A vacuum interrupter's moving stem slides 9 mm up and down through its lower end cap, and must neither tilt nor turn, since a twist would damage the bellows round it. Taking the cap's outer face as zero, the cap has a 30 mm hole, and behind it the bellows, with a bore of 32 mm, begins 1.8 mm inside; two M4 studs stand 12 mm out of the face, 46 mm apart, each with a weld collar 5.5 mm wide and 0.8 mm high. The stem is 25 mm thick with two flats 22 mm apart, warm and dry, and the cap must not be heated or strained once the interrupter is sealed; 4,500 guides are needed a year.

A plastic guide runs dry on copper and is put on after sealing, so I mould it in flame-retardant PA6.

Its bore follows the stem: round, with two flats that stop it turning. It is drafted, from 22.5 mm between the flats at the inner end to about 22.2 mm at the outer, so the stem has about 0.2 mm of play at the tightest place. With flange and spigot it guides over 15 mm.

The spigot fits the cap's hole at 29.9 mm and centres the guide. It goes 12 mm in, tapering slightly, and stays about 1 mm clear of the bellows. At its root a shallow groove holds the corner radius, so that the flange lies flat and the cap's edge touches nothing.

The flange is 56 mm wide and 3 mm thick. Two 4.5 mm holes take the studs, which also hold it against turning, and recesses 1 mm deep clear the weld collars. Nuts hold it, so the sealed cap sees no heat.

The model, in CadQuery:

```python
"""Stem guide."""

from math import radians, tan
import cadquery as cq

RUN = 0.05
DRAFT = 0.6
CLEAR = {3: 3.4, 4: 4.5, 5: 5.5, 6: 6.6, 8: 9, 10: 11, 12: 13}
CAP_HOLE = 30
STEM_FOOT_D = 25
STEM_FLATS = 22
STEM_GUIDE_D, STEM_GUIDE_T, GUIDE_STUDS, WELD_FLANGE = 56, 3, [(0, 23), (0, -23)], (5.5, 0.8)


def lean(length, angle=DRAFT):
    """How far a drafted face leans over a length."""
    return length * tan(radians(angle))


def ring(radius):
    """Picks the circular edges of a radius."""
    return lambda edge: edge.geomType() == "CIRCLE" and abs(edge.radius() - radius) < 1e-3


def make_stem_guide():
    """Two studs on the end cap hold it up and keep it from turning. The radius at its spigot lies in a groove, clear of the cap's edge."""
    spigot, rim, under = CAP_HOLE / 2 - RUN, STEM_GUIDE_D / 2, -STEM_GUIDE_T
    guide = (
        cq.Workplane("XZ")
        .polyline([
            (0, under), (rim, under), (rim, 0), (spigot + 2, 0), (spigot + 1.2, -0.7),
            (spigot, -0.7), (spigot - lean(12.7), 12), (0, 12),
        ])
        .close()
        .revolve(360, (0, 0, 0), (0, 1, 0))
    )
    guide = guide.edges().filter(ring(spigot)).fillet(0.7)
    guide = guide.edges().filter(ring(spigot + 1.2)).fillet(0.8)

    # The stem's opening narrows from the top down
    top = cq.Workplane("YX", origin=(0, 0, 12))
    flats = top.rect(CAP_HOLE, STEM_FLATS + 0.5).extrude(12 - under, taper=DRAFT)
    opening = top.circle((STEM_FOOT_D + 0.5) / 2).extrude(12 - under, taper=DRAFT).intersect(flats)

    return (
        guide.cut(opening)
        .copyWorkplane(cq.Workplane("XY"))
        .pushPoints(GUIDE_STUDS)
        .cboreHole(CLEAR[4], WELD_FLANGE[0] + 1, WELD_FLANGE[1] + 0.2)
    )


result = make_stem_guide()
```
